A robot's base has an opening at the rear where all cables from the control cabinet arrive. This plate closes it and carries the sockets. Dimensions are from the plate's centre, across and up.

- It lies in a machined recess 232 × 132 mm with R11 corners, over a window 190 × 96 mm.
- Six M5 threads in the recess: at 105 mm left, 0 and 105 mm right, each 57 mm above and below centre.
- Two bulkhead sockets, centred 45 mm left and right. Each has a body of 34 × 84 mm that passes through, a flange of 44 × 113 mm, 4 mm thick, and four M4 × 8 screws at 32 × 103 mm.
- Between them, two M14 × 1 bulkhead fittings with 17 mm hexagons, and an M4 earth screw on the inside.
- It must bear the push and pull of heavy plugs, without loose nuts behind it.
- Workshop dust and splashes; 400 a year.

No loose nuts means that the plate itself must hold the threads. I take 5 mm mild steel: the sockets' M4 × 8 screws reach 4 mm into it, nearly six turns, and an M14 × 1 gets five. M4 × 10 would come out behind, meet the floor of the recess and lift the plate. Thin sheet would need welded nuts.

The part is flat, so a laser cuts the outline and both socket openings, and only the threads and screw holes are left to machine. At 230 × 130 mm with R10 corners it has 1 mm of play all round in the recess. The openings are 36 × 86 mm, 1 mm clear of the socket bodies on each side, and well covered by the flanges.

The flanges leave a strip 46 mm wide between them. Both fittings go there, 26 mm apart, which keeps their 17 mm hexagons 6 mm clear of each other even at the corners. The earth thread is in the same strip, 38 mm above centre. The six fixing holes are 5.5 mm.

CAD program (OpenSCAD, mm):

```openscad
// Connector plate.

$fn = 96;

CLEAR_M5 = 5.5;  // ISO 273
PORT_M = 14;
PANEL_SIZE = [230, 130];
PANEL_T = 5;
PANEL_SCREWS = grid([-105, 0, 105], [-57, 57]);
SOCKET_Y = [-45, 45];
SOCKET_HOLE = [36, 86];
SOCKET_FIXING = grid([-16, 16], [-51.5, 51.5]);
SOCKET_SCREW_M = 4;
PANEL_EARTH = [0, 38];
PANEL_PORTS = [[0, -30], [0, -4]];

function grid(first, second) = [for (a = first, b = second) [a, b]];

module rounded_rectangle(size, r) {
    offset(r = r)
        square([size[0] - 2 * r, size[1] - 2 * r], center = true);
}

module holes(spots, d) {
    for (spot = spots)
        translate(spot)
            circle(d = d);
}

linear_extrude(height = PANEL_T)
    difference() {
        rounded_rectangle(PANEL_SIZE, 10);
        for (y = SOCKET_Y)
            translate([y, 0]) {
                rounded_rectangle(SOCKET_HOLE, 3);
                holes(SOCKET_FIXING, SOCKET_SCREW_M);
            }
        holes(PANEL_SCREWS, CLEAR_M5);
        holes(PANEL_PORTS, PORT_M);
        holes([PANEL_EARTH], SOCKET_SCREW_M);
    }
```
